Job: take the servo's push into a wing control surface. Four per aircraft, 120 a year.

Datum: the hinge axis; y aft, z up. The pushrod's pin sits at y = 0, z = −30. It is 2.5 mm thick, in a fork with a 3.2 mm gap. The servo pushes with up to 138 N steadily and 344 N at its peak, both at the end of its travel.

The surface is a hollow shell with 1 mm walls. Outside it has a 15 mm nose radius about the hinge, and straight flanks to a 2.6 mm trailing edge at y = 110. The lower wall has a slot 4 mm wide, from y = −6 to 46.

A 4 mm hinge rod runs through the shell. The surface's own bushes, elsewhere, carry it, and this part must not touch it.

All four surfaces swing 20° up; two swing 20° down and two 40°. The wing's flat underside rises 7° aft, in line with the shell's lower flank at rest. It lies 15.3 mm from the hinge axis and ends 12 mm ahead of it, and the lever must pass below it.

One flat plate can be both lever and rib: its upper part fills the shell and bonds to both skins, and its arm reaches out through the slot. That avoids a joint between the two.

I cut it by laser from 3 mm 6061, which leaves 0.2 mm in the fork. At peak the pin presses with 344 / (2.5 × 3) = 46 MPa, far below yield. The pin's hole is reamed to 2.6 mm, because play there becomes play in the surface. A 4.5 mm radius round it leaves 3.2 mm of metal.

The arm widens from that eye to a root between 22 and 48 mm aft of the hinge, so it is broad where it bends at the skin. Its front edge passes 15.4 mm from the hinge axis, so at 40° down it lies along the wing's underside, about 0.5 mm clear. The rib part stands 0.1 mm inside the walls for adhesive and ends near y = 99, where the shell runs thin. Round the hinge rod is a 5 mm hole, 0.5 mm clear.

CAD program (build123d, mm):

```python
"""Aileron horn. The origin is on the hinge axis; x is aft (the brief's y), y is up (the brief's z), and z runs along the hinge."""

import math
from build123d import *

def sin(degrees):
    return math.sin(math.radians(degrees))


def cos(degrees):
    return math.cos(math.radians(degrees))


def tan(degrees):
    return math.tan(math.radians(degrees))


nose_draft = 0.025  # draft at the seam of two formed skins
surface_wall = 1
surface_edge = 1.3
hinge_d = 4
horn_t = 3
aileron_chord = 110
aileron_nose = 15
aileron_horn_length = 30
horn_root = (22, 48)
clevis_pin_d = 2.5


def inset(points, wall):
    """An open line of points, moved to its right by wall."""
    points = [Vector(*p) for p in points]
    normals = [Vector((b - a).Y, (a - b).X).normalized() for a, b in zip(points, points[1:])]
    normals = [normals[0], *normals, normals[-1]]
    return [p + (a + b) * (wall / (1 + a.dot(b))) for p, a, b in zip(points, normals, normals[1:])]


def lining(points, wall):
    """The inside of a skin whose first point lies on its seam, and whose last is trimmed square."""
    nose, *rest, tail = inset(points, wall)
    return [Vector(nose.X, 0), *rest, tail + (tail - rest[-1]) * ((points[-1][0] - tail.X) / (tail - rest[-1]).X)]


def rounded(points, radii=0):
    """A closed outline on XY whose corners have these radii."""
    points = [Vector(*p) for p in points]
    radii = radii if isinstance(radii, (list, tuple)) else [radii] * len(points)
    corners = []
    for before, p, after, r in zip(points[-1:] + points, points, points[1:] + points[:1], radii):
        a, b = (before - p).normalized(), (after - p).normalized()
        half = a.get_angle(b) / 2
        corners.append((p + a * (r / tan(half)), p + (a + b).normalized() * (r / sin(half) - r), p + b * (r / tan(half))) if r else (p,))
    edges = []
    for this, following in zip(corners, corners[1:] + corners[:1]):
        edges += [Edge.make_three_point_arc(*this)] if len(this) == 3 else []
        edges.append(Edge.make_line(this[-1], following[0]))
    return Wire(edges)


def patch(points, radii=0):
    """That outline as a face that looks up."""
    face = Face(rounded(points, radii))
    return face if face.normal_at().Z > 0 else -face


def box_corners(x0, x1, y0, y1):
    return [(x0, y0), (x1, y0), (x1, y1), (x0, y1)]


def chain(points, curves):
    """Edges through a foil's points: so many cubic curves, then straight flanks."""
    points = [Vector(*p) for p in points]
    rest = points[3 * curves:]
    return [Edge.make_bezier(*points[3 * k:3 * k + 4]) for k in range(curves)] + [Edge.make_line(a, b) for a, b in zip(rest, rest[1:])]


def surface_foil(nose, chord):
    """Half a control surface: a round nose about the hinge and a straight flank."""
    turn = 90 + math.degrees(math.asin((nose - surface_edge) / chord))
    handle, tangent = nose * 4 / 3 * tan(turn / 4), Vector(-nose * cos(turn), nose * sin(turn))
    return [(-nose, 0), (handle * nose_draft - nose, handle), tuple(tangent - Vector(sin(turn), cos(turn)) * handle)[:2], tuple(tangent)[:2], (chord, surface_edge)], 1


def foil_outline(upper, lower, wall=0.0):
    """The closed outline of a section, or with wall the inside of its skins."""
    top, bottom = lining(upper[0], wall), [Vector(p.X, -p.Y) for p in lining(lower[0], wall)]
    return Wire(chain(top, upper[1]) + [Edge.make_line(top[-1], bottom[-1])] + chain(bottom, lower[1]))


def mid(t):
    """The plane on which a centred plate is sketched."""
    return Plane.XY.offset(-t / 2)


def drill(places, d, depth):
    with Locations(*places):
        Hole(d / 2, depth)


def wrap(*circles):
    """The outline of a string drawn anticlockwise round circles (x, y, radius)."""
    circles = [(Vector(x, y), r) for x, y, r in circles]
    normals = [(b - a).normalized().rotate(Axis.Z, -math.degrees(math.acos((p - q) / (b - a).length))) for (a, p), (b, q) in zip(circles, circles[1:] + circles[:1])]
    edges = []
    for (a, p), (b, q), before, n in zip(circles, circles[1:] + circles[:1], normals[-1:] + normals, normals):
        bend = math.degrees(math.atan2(before.cross(n).Z, before.dot(n))) % 360
        edges += [Edge.make_three_point_arc(a + before * p, a + before.rotate(Axis.Z, bend / 2) * p, a + n * p), Edge.make_line(a + n * p, b + n * q)]
    return Face(Wire(edges))


def surface_inside(nose, chord):
    foil = surface_foil(nose, chord)
    return Face(foil_outline(foil, foil, surface_wall + 0.1)) & patch(box_corners(-nose, chord * (1 - 1.4 / (nose - surface_edge)), -nose, nose))


nose = aileron_nose
chord = aileron_chord
length = aileron_horn_length

with BuildPart() as part:
    with BuildSketch(mid(horn_t)):
        add(surface_inside(nose, chord))
        add(wrap((0, -length, 4.5), (horn_root[1], 0, 1), (horn_root[0], 0, 1)))
        Circle(hinge_d / 2 + 0.5, mode=Mode.SUBTRACT)
    extrude(amount=horn_t)
    drill([Pos(0, -length)], clevis_pin_d + 0.1, horn_t)

result = part.part
```
